Job: join the exhaust port of a vacuum pump's oil box to a filter or hose with a KF25 flange.

Below, the aluminium box offers an M27 x 1.5 hole through a wall about 8 mm thick. Its flat seat is 38 mm across, with a counterbore of 33.5 x 2 mm that holds a 27 x 2.5 O-ring. The box's top stands up to 2 mm above this seat nearby.

Above, ISO 2861 sets the flange: 40 outside, rim 3, back sloping 15° to a 28 mm tube, recess 26.2 x 2.5. The clamp is 54 mm across and reaches 6 mm below the flange's face. Beside it, the wings of its screw sweep to 16 mm below the face as they turn.

Warm air with oil mist and water vapour passes at up to 14 m³/h and 0.5 bar. A filter of under 1 kg stands on top. Fitters tighten the part to 25 N m with a spanner. Yearly number: 4,000.

Everything but the spanner grip is round, so the part is turned from 6061-T6 bar and then anodised against the damp exhaust. Two milled flats, 30 mm apart on a 34 mm collar, take the 25 N m.

The 20 mm bore passes 14 m³/h at 0.0039 / 0.000314 = 12 m/s. Below the shoulder, a relief 2.5 mm long and 24.8 mm across ends the M27 thread, so the shoulder can seat fully; 2.4 mm of wall remains there. The shoulder is 37 mm across and covers the O-ring's counterbore by 1.75 mm all round.

The flange's face lies 24 mm above the seat. The clamp's underside is then 18 mm up, at least 16 mm clear of the box's top and 8 mm above the spanner collar. The turning wings come down to 24 - 16 = 8 mm above the seat, which still leaves 6 mm over the box's top.

The model, in FreeCAD:

```python
"""Exhaust flange."""

import math

import FreeCAD as App
import Part
from FreeCAD import Vector

KF_D = 40
KF_RIM = 3
KF_TUBE = 28
KF_RECESS = 26.2
KF_DEPTH = 2.5
KF_BACK = 15
THROAT_D = 20
PORT_THREAD = 27
PLUG_D = 37
EXHAUST_H, EXHAUST_FLATS = 24, 30


def turned(profile):
    """A profile of (diameter, z), revolved."""
    points = [Vector(d / 2, 0, z) for d, z in profile]
    face = Part.Face(Part.makePolygon(points + points[:1]))
    return face.revolve(Vector(0, 0, 0), Vector(0, 0, 1), 360)


def groove(d, root, z, width):
    return [(d, z), (root, z), (root, z + width), (d, z + width)]


def kf_flange(z, bore):
    """KF25 from its tube round to its bore, with the face at z."""
    back = z - KF_RIM - (KF_D - KF_TUBE) / 2 * math.tan(math.radians(KF_BACK))
    return [(KF_TUBE, back), (KF_D, z - KF_RIM), (KF_D, z), (KF_RECESS, z), (KF_RECESS, z - KF_DEPTH), (bore, z - KF_DEPTH)]


EXHAUST_FOOT = [(PORT_THREAD - 2, -10), (PORT_THREAD, -9), *groove(PORT_THREAD, 24.8, -2.5, 2.5), (PLUG_D, 0), (PLUG_D, 4)]
EXHAUST_NECK = [(34, 4), (34, 10), (KF_TUBE, 11), *kf_flange(EXHAUST_H, THROAT_D)]

p = turned([(THROAT_D, EXHAUST_FOOT[0][1]), *EXHAUST_FOOT, *EXHAUST_NECK])
for y in (-KF_D, EXHAUST_FLATS / 2):  # spanner flats, for 25 N m
    p = p.cut(Part.makeBox(2 * KF_D, KF_D - EXHAUST_FLATS / 2, 8, Vector(-KF_D, y, EXHAUST_NECK[0][1])))

result = p.removeSplitter()
Part.show(result)
```
